Needed, 1,500 a year: the removable inner wall of a hollow column, carrying its electronics. The cheeks stand 47 mm apart; the room runs from 93 to 148 mm from the pan axis. Heights are from the mounting plate's back. On the control cheek two sockets fill the room from 120 to 145 mm, at heights 42 to 94. As distance / height, M3 screws enter from the control side at 110 / 26.5 and 184.5, and from the far side at 101.5 and 138 / 186. A 152 x 42 card stands 3 mm off the wall on M2 screws at heights 32 and 177, 17.5 either side of centre. Its 4.2 mm square buttons (102.8 / 43, 80 and 93.5) and 14 x 22.5 display (106.8 / 61.5) look out at the control side. Motor leads leave upward through a 19 mm grommet at 113. The piece helps the column resist 6 N m of twist, lets warm air out, and comes out toward the mirror for repair.

Because it must slide out in one direction, everything folds back from one wall: a face for the controls, a tab for the far side, and a lid at top and bottom. Aluminium 5052 of 1.2 mm, laser-cut and bent, is enough for a card. It is too thin to tap, so the M3 places are 4.2 mm holes for clinch nuts.

The tab takes the twist, so it is folded off the wall itself and not off a lid. It starts at 181, just above the card, and is 11.5 mm high. The relief beside the top lid limits it: with that lid at 193, only 8.5 mm of tab would be left at the fold. I estimate 186 MPa at full load for a height of 10 mm; 8.5 mm makes that 186 x 10 / 8.5 = 219 MPa, against a yield of 193, and the tab would bend for good. So the top lid is at 196. Its relief starts at 192.5, where the tab ends, and the stress is 186 x 10 / 11.5 = 162 MPa. It still needs a test.

The chassis is 0.6 mm narrower than its room, for the scatter of two folds and the coat; the screws take that up. The lids are 40 wide, leaving 3.5 mm each side for air. Button holes are 5.4 square and the display window has 0.6 mm all round.

The model, in FreeCAD:

```python
"""Chassis."""

import math

import FreeCAD as App
import Part
from FreeCAD import Vector

sheet, thin = 2, 1.2
seam = 0.4                                      # room at a folded edge for the brake's scatter and the powder coat
m2_clear = 2.4
clinch = {3: (4.2, 6.3, 1.5), 4: (5.4, 7.9, 2)}  # hole, body and height of the self-clinching nuts
back_x = 150
front_x = 93
arm_w = 51
control_screws = [(110, 26.5), (110, 184.5)]
far_screws = [(101.5, 186), (138, 186)]
chassis_z, chassis_face_x, relief = (18, 196), 119, 1.1
tab_z, tab_h, tab_end = 181, 11.5, 143          # takes the far cheek's two screws, from just above the card to the top lid's relief
chassis_play = 0.6                              # between the cheeks: two folds' scatter and the coat
lid_hole, lid_hole_d = (113, 0), 19
button_zs = (93.5, 80, 43)
button_hole = 5.4
button_axis = 4
display_z = 61.5
display_l = 22.5
display_h = 14
display_lift, display_play = 1, 0.6
card_t = 1.6
card_z = 104.5
card_gap = 3
card_screw_pitch = (145, 35)
arm_in = arm_w / 2 - sheet
card_x = front_x + thin + card_gap
card_top = card_x + card_t
card_screws = [(u * card_screw_pitch[0] / 2, v * card_screw_pitch[1] / 2) for u in (-1, 1) for v in (-1, 1)]


def folded(corners, along, t, r=None):
    """A sheet with square folds, from the corners of its middle line."""
    bend = (r or t) + t / 2
    edges = []
    # out along one side of the sheet and back along the other
    for path in (corners, corners[::-1]):
        ways = [(b - a).normalize() for a, b in zip(path, path[1:])]
        normals = [along.cross(way).normalize() for way in ways]
        start = path[0] + normals[0] * (t / 2)
        for i, corner in enumerate(path[1:-1]):
            centre = corner + (ways[i + 1] - ways[i]) * bend
            p = corner - ways[i] * bend + normals[i] * (t / 2)
            q = corner + ways[i + 1] * bend + normals[i + 1] * (t / 2)
            middle = centre + (p + q - centre * 2) * math.sqrt(0.5)
            edges += [Part.LineSegment(start, p).toShape(), Part.Arc(p, middle, q).toShape()]
            start = q
        end = path[-1] + normals[-1] * (t / 2)
        edges += [Part.LineSegment(start, end).toShape(), Part.LineSegment(end, end - normals[-1] * t).toShape()]
    return Part.Face(Part.Wire(edges)).extrude(along)


def window(x, z, w, h):
    """A cutter for a rounded rectangular opening in the control face."""
    box = Part.makeBox(w, thin, h, Vector(x - w / 2, -arm_in, z - h / 2))
    return box.makeFillet(0.4, [e for e in box.Edges if e.BoundBox.YLength > thin / 2])


low, high = chassis_z
wall, face, lid_end = front_x + thin / 2, arm_in - thin / 2, back_x - sheet - seam
lid_half, edge = arm_in - 2 * thin - relief, 2 * thin + relief

# inner wall and lids; warm air leaves by the gaps beside the lids
corners = [(lid_end, low + thin / 2), (wall, low + thin / 2), (wall, high - thin / 2), (lid_end, high - thin / 2)]
chassis = folded([Vector(x, -lid_half, z) for x, z in corners], Vector(0, 2 * lid_half, 0), thin)

# control face
corners = [(wall, arm_in - chassis_play), (wall, -face), (chassis_face_x, -face)]
control = folded([Vector(x, y, low + edge) for x, y in corners], Vector(0, 0, high - low - 2 * edge), thin)
chassis = chassis.fuse(control).removeSplitter()

# tab for the far cheek, between two reliefs: folded off the wall itself, since it carries the column's twist
slot_y = arm_in - chassis_play - 2 * thin
slot_end = Part.Arc(
    Vector(front_x, slot_y, tab_z - thin),
    Vector(front_x, slot_y - thin / 2, tab_z - thin / 2),
    Vector(front_x, slot_y, tab_z),
).toShape()
outline = Part.makePolygon([
    Vector(front_x, slot_y, tab_z),
    Vector(front_x, lid_half, tab_z),
    Vector(front_x, lid_half, tab_z + tab_h),
    Vector(front_x, arm_in, tab_z + tab_h),
    Vector(front_x, arm_in, tab_z - thin),
    Vector(front_x, slot_y, tab_z - thin),
])
notch = Part.Face(Part.Wire([slot_end] + outline.Edges)).extrude(Vector(thin, 0, 0))
chassis = chassis.cut(notch)
corners = [(wall, lid_half), (wall, face - chassis_play), (tab_end, face - chassis_play)]
tab = folded([Vector(x, y, tab_z) for x, y in corners], Vector(0, 0, tab_h), thin)
chassis = chassis.fuse(tab).removeSplitter()

holes = [window(card_top + button_axis, z, button_hole, button_hole) for z in button_zs]
holes.append(window(card_top + display_lift + display_h / 2, display_z,
                    display_h + 2 * display_play, display_l + 2 * display_play))
for x, z in control_screws:
    holes.append(Part.makeCylinder(clinch[3][0] / 2, thin, Vector(x, -arm_in, z), Vector(0, 1, 0)))
for x, z in far_screws:
    holes.append(Part.makeCylinder(clinch[3][0] / 2, thin, Vector(x, arm_in - chassis_play, z), Vector(0, -1, 0)))
for u, v in card_screws:
    holes.append(Part.makeCylinder(m2_clear / 2, thin, Vector(front_x, v, card_z + u), Vector(1, 0, 0)))
holes.append(Part.makeCylinder(lid_hole_d / 2, thin, Vector(*lid_hole, high - thin)))
chassis = chassis.cut(holes).removeSplitter()

result = chassis
Part.show(result)
```
